An underwater robot hangs from one M8 eye bolt, and with water trapped inside it can weigh 140 kg. This part joins the eye to the frame's two side plates; three are needed a year. Each plate ends in a tongue 20 mm long and 10 mm thick, centred 133 mm from the middle, with two M5 threads, 15 mm deep and 10 mm apart along the robot. With the tongues' tops as zero, the eye seats 44 mm up and needs 22 mm free around it, the robot's round skin has a radius of 300 mm about an axis 246 mm below, and an instrument 100 mm across ends 4 mm below. A cable bracket takes M4 screws in the aft face, 58 and 86 mm to port and 20 mm up.

The worst moment is at the eye: 1,373 N × 266 / 4 = 91 N m. I cut the beam from 20 mm 6061 plate by laser, as thick as the tongues are long, then drill, tap and anodise it.

Under the eye it is 34 mm deep. Even with the M8 hole counted through the full depth, 12 × 34² / 6 = 2,310 mm³ remains, so the stress is 40 MPa. The thread is 16 mm deep, two diameters.

The top follows the skin, 0.5 mm below it, with a flat notch where the eye can turn. At the ends the skin falls away, so the beam stands out there in flat shoulders 43 mm high. Four long M5 screws go down through them into the tongues, each pulled with 343 N.

The underside rises 10 mm toward the middle, which leaves 14 mm over the middle of the instrument. Two M4 threads in the aft face hold the bracket.

CAD program (CadQuery, mm):

```python
"""Lifting beam."""

import math
import cadquery as cq

BODY_R = 300
SEAM = 0.5
SIDE_Y = 138
PLATE_T = 10
FRAME_Y = SIDE_Y - PLATE_T
EDGE_Y = SIDE_Y - PLATE_T / 2
BEAM_W, BEAM_Z, BEAM_RISE, BEAM_SCREW_X = 20, 246, 10, 5
BEAM_END_Y, BEAM_END_Z = 143, (268, 289)  # its ends stand out of the skin
EYE_Z = 290
EYE_ROOM = 22
FIBRE_AT = (-32, 72, 232)
FIBRE_SCREW = (14, 266)
PITCH = {2: 0.4, 3: 0.5, 4: 0.7, 5: 0.8, 8: 1.25, 10: 1, 12: 1, 16: 1.5, 18: 1}  # from M10 up they are the connectors' fine threads
CLEAR = {2: 2.4, 3: 3.4, 4: 4.5, 5: 5.5}
DRILL_POINT = 118
SIGNS = (1, -1)
FAR = 400  # beyond the skin


def patch(x, y0, y1, r):
    """A block as thick as the beam, from -x to x and between these heights, with round corners."""
    block = cq.Workplane("XY", origin=(0, y0, 0)).box(2 * x, y1 - y0, BEAM_W, centered=(True, False, False))
    return block.edges("|Z").fillet(r) if r else block


def tapped(plane, size, depth):
    """A blind tapped hole along the plane's y, drilled three pitches deeper."""
    core = round(size - PITCH[size] + 0.01, 1) / 2
    drill = depth + 3 * PITCH[size]
    point = core / math.tan(math.radians(DRILL_POINT / 2))
    return (
        cq.Workplane(plane)
        .polyline([(0, 0), (size / 2, 0), (size / 2, depth), (core, depth), (core, drill), (0, drill + point)])
        .close()
        .revolve(360, (0, 0), (0, 1))
    )


BEAM_END = BEAM_END_Z[1] - BEAM_Z


def beam():
    """An arch that follows the skin, from side plate to side plate; x across the robot, y up from the side plates' tongues."""
    arch = (
        cq.Workplane("XY")
        .moveTo(8 - FRAME_Y, 0)
        .threePointArc((0, BEAM_RISE), (FRAME_Y - 8, 0))
        .close()
        .extrude(BEAM_W)
    )
    return (
        cq.Workplane("XY", origin=(0, -BEAM_Z, 0))
        .circle(BODY_R - SEAM)
        .extrude(BEAM_W)
        .intersect(patch(SIDE_Y - SEAM, 0, FAR, 0))
        .union(patch(BEAM_END_Y, BEAM_END_Z[0] - BEAM_Z, BEAM_END, 5))
        .cut(patch(EYE_ROOM, EYE_Z - BEAM_Z, FAR, 2))
        .cut(arch)
    )


screws = (
    cq.Workplane("XZ", origin=(0, 0, BEAM_W / 2))
    .rarray(2 * EDGE_Y, 2 * BEAM_SCREW_X, 2, 2)
    .circle(CLEAR[5] / 2)
    .extrude(-BEAM_END)
)
eye = tapped(cq.Plane((0, EYE_Z - BEAM_Z, BEAM_W / 2), (1, 0, 0), (0, 0, -1)), 8, 16)

plate = beam().cut(screws).cut(eye)
for s in SIGNS:
    at = (FIBRE_AT[1] + s * FIBRE_SCREW[0], FIBRE_SCREW[1] - BEAM_Z, 0)
    plate = plate.cut(tapped(cq.Plane(at, (1, 0, 0), (0, -1, 0)), 4, 10))

result = plate
```
